A mower's caster wheel is split at its middle plane, and this is the half that the screws go in from. Measured outward from that plane, a 608 bearing (22 x 7 mm) must sit with its outer face at 27 mm. The fork's leg is at 33 mm. A rubber tyre, 46 mm wide with a bore of 79.8 mm, is stretched over both halves. It has an inner rib 5 mm wide that reaches in to 72 mm diameter and must be trapped so that the tyre can't walk off. Four 3.5 x 32 mm thread-forming screws on a 31 mm radius bite into the opposite half. One wheel may carry the whole front weight, 63 N, through mud and water. 16,000 a year.

Trapping the tyre's rib shapes the rim. It stops 2.5 mm short of the middle plane, so two halves leave a 5 mm groove that holds the rib. The rim is 82 mm across, which stretches the tyre's bore by 2.2 mm.

With 63 N shared by two bearings the load is light, and walls of about 3 mm are enough in injection-moulded, glass-filled nylon. The bearing's seat is 21.8 mm for a press fit and ends on a shoulder at 20 mm.

Four pillars meet the other half at the middle plane, so the screws clamp plastic to plastic and don't bend the web. They have 4.2 mm clearance holes and 7 mm recesses that sink the heads to 21.5 mm. The melt enters by a small pad beside the bearing, clear of the tyre.

The model, in build123d:

```python
"""Outer caster half."""

import math
from build123d import *

PILOT = {2.9: 2.3, 3.5: 2.8, 4.2: 3.4, 4.8: 3.8}


def ring_of(radius, count, start=0):
    return [(radius * math.cos(a := math.radians(start + 360 * k / count)), radius * math.sin(a)) for k in range(count)]


ROLLER_W, ROLLER_RIM, ROLLER_RIB, ROLLER_HUB, ROLLER_SCREWS = 46, 41, 5, 27, ring_of(31, 4)
BEARING = (8, 22, 7)
BEARING_GRIP = 0.2


def moved_in(corners, inset):
    """The corners of a plan whose sides have moved in by inset, with their radii."""
    points = [Vector(c[0], c[1]) for c in corners]
    sense = math.copysign(1, sum(a.cross(b).Z for a, b in zip(points, points[1:] + points[:1])))
    out = []
    for k, corner in enumerate(corners):
        a, b = (points[k] - points[k - 1]).normalized(), (points[(k + 1) % len(points)] - points[k]).normalized()
        point = points[k] + Vector(-a.Y - b.Y, a.X + b.X) * (sense * inset / (1 + a.dot(b)))
        radius = corner[2] if len(corner) > 2 else 0
        out.append((point.X, point.Y, radius and max(radius - inset * sense * math.copysign(1, a.cross(b).Z), 0.3)))
    return out


def outline(corners, inset=0.0):
    """A face from corners (x, y, radius)."""
    corners = moved_in(corners, inset)
    points, turns = [Vector(x, y) for x, y, _ in corners], []
    for k, (_, _, radius) in enumerate(corners):
        here = points[k]
        a, b = (points[k - 1] - here).normalized(), (points[(k + 1) % len(points)] - here).normalized()
        half = math.radians(a.get_angle(b)) / 2
        reach = radius / math.tan(half)
        turns.append((here + a * reach, here + (a + b).normalized() * (radius / math.sin(half) - radius), here + b * reach) if radius else (here,))
    edges = []
    for turn, following in zip(turns, turns[1:] + turns[:1]):
        edges += [Edge.make_three_point_arc(*turn)] if len(turn) == 3 else []
        edges.append(Edge.make_line(turn[-1], following[0]))
    return Face(Wire(edges))


def lean(height, draft):
    return abs(height) * math.tan(math.radians(draft))


def peg(at, d, z0, z1, draft=0.5, plane=Plane.XY):
    """A round boss or hole of diameter d at z0, narrowing toward z1."""
    base = Plane(origin=plane.from_local_coords((*at, z0)), x_dir=plane.x_dir, z_dir=plane.z_dir * math.copysign(1, z1 - z0))
    if not draft:
        return Solid.make_cylinder(d / 2, abs(z1 - z0), base)
    return Solid.make_cone(d / 2, d / 2 - lean(z1 - z0, draft), abs(z1 - z0), base)


def turned(profile, inset=0.0):
    """A profile of corners (radius, height, blend) revolved about z."""
    return Solid.revolve(Plane.XZ * outline(profile, inset), 360, Axis.Z)


ROLLER_SCREW_Z = 21.5
ROLLER_GATE, ROLLER_GATE_PAD = ring_of(14.5, 4, 45)[0], 4.6  # the melt enters by a pad beside the bearing, where nothing touches the wheel
screwed_from_here = True

seat, half, bore = ROLLER_HUB - BEARING[2], ROLLER_W / 2, (BEARING[1] - BEARING_GRIP) / 2
section = [(9.4, 0, 0), (13.2, 0, 0), (13.5, ROLLER_HUB - 3, 1), (ROLLER_RIM - 3.2, half - 2.6, 1), (ROLLER_RIM - 2.8, ROLLER_RIB / 2, 0), (ROLLER_RIM, ROLLER_RIB / 2, 0),
           (ROLLER_RIM - 0.3, half, 1), (14, ROLLER_HUB, 0), (BEARING[1] / 2 + 0.5, ROLLER_HUB, 0), (bore, ROLLER_HUB - 1, 0), (bore, seat, 0), (9.6, seat, 0)]
with BuildPart() as half_wheel:
    add(turned(section))
    add([*(peg(at, 8.6, half - 0.5, 0) for at in ROLLER_SCREWS), peg(ROLLER_GATE, ROLLER_GATE_PAD, ROLLER_HUB, ROLLER_HUB - 1.5, -10)])
    if screwed_from_here:
        add([peg(at, 7, ROLLER_HUB, ROLLER_SCREW_Z, 0) for at in ROLLER_SCREWS] + [peg(at, 4.2, 0, ROLLER_SCREW_Z) for at in ROLLER_SCREWS], mode=Mode.SUBTRACT)
    else:
        add([peg(at, PILOT[3.5], 0, ROLLER_SCREW_Z) for at in ROLLER_SCREWS], mode=Mode.SUBTRACT)

result = half_wheel.part
```
